Above the feeding opening of a wooden bird feeder, a crosspiece joins the two sides, which stand 248 mm apart, and closes the front up to the lid. Take heights from the underside and depths from the front face, with which it is flush. The opening ends at 145 mm. The lid's underside is at 176.6 mm at the front and rises rearward at 27°. Close behind stands a glass pane, leaning forward at 63.5° from horizontal, its top front edge 7.6 mm deep and 179.1 mm high. With the lid open, the keeper must be able to grip the pane and draw it out along its own slope. The full feeder may be snatched up by this crosspiece with 70 N. Production is 2,000 a year.

The pane's way out limits the thickness. A 6 mm board leaves 1.2 mm beside the sliding glass; at 7 mm the gap would almost vanish. I therefore use 6 mm plywood, 248 mm long, butted between the sides.

It is 31.6 mm high at the front, and its top edge is sawn at 27° so the lid lies flat on it. The strip is ripped with a tilted blade and cut to length.

To let finger and thumb reach the glass, a router cuts a notch 30 mm wide in the middle of the top edge, with 6 mm corner radii. Its bottom is 28 mm above the rail's lower edge and bares 6 mm of the pane. At that weakest section, 70 N at mid-span gives 4,340 N·mm on 784 mm³, or 5.5 MPa.

CAD program (CadQuery, mm):

```python
"""Upper rail, drawn with z = 0 at its lower edge, 145 mm above the feeder's underside."""

from math import radians, tan
import cadquery as cq

WIDTH = 260
DEPTH = 95
PLY = 6
REAR_H = 225  # sides, at the rear edge
SLOPE = 27  # of the roof
RAIL_Z = 145  # top of the opening
INSIDE = WIDTH - 2 * PLY
RISE = tan(radians(SLOPE))
FRONT_H = REAR_H - DEPTH * RISE
NOTCH_W = 30  # thumb notch in the rail, under the lid's overhang, to pinch the pane by
NOTCH_Z = 173
NOTCH_R = 6


def bevelled_board(length, height):
    """An upright board whose top edge follows the roof; height is that of its front face."""
    return (
        cq.Workplane("YZ")
        .polyline([(0, 0), (PLY, 0), (PLY, height + PLY * RISE), (0, height)])
        .close()
        .extrude(length / 2, both=True)
    )


notch = (
    cq.Workplane("XZ")
    .center(0, NOTCH_Z - RAIL_Z + NOTCH_W / 2)
    .rect(NOTCH_W, NOTCH_W)
    .extrude(-PLY)
    .edges("|Y")
    .fillet(NOTCH_R)
)

rail = bevelled_board(INSIDE, FRONT_H - RAIL_Z).cut(notch)

result = rail
```
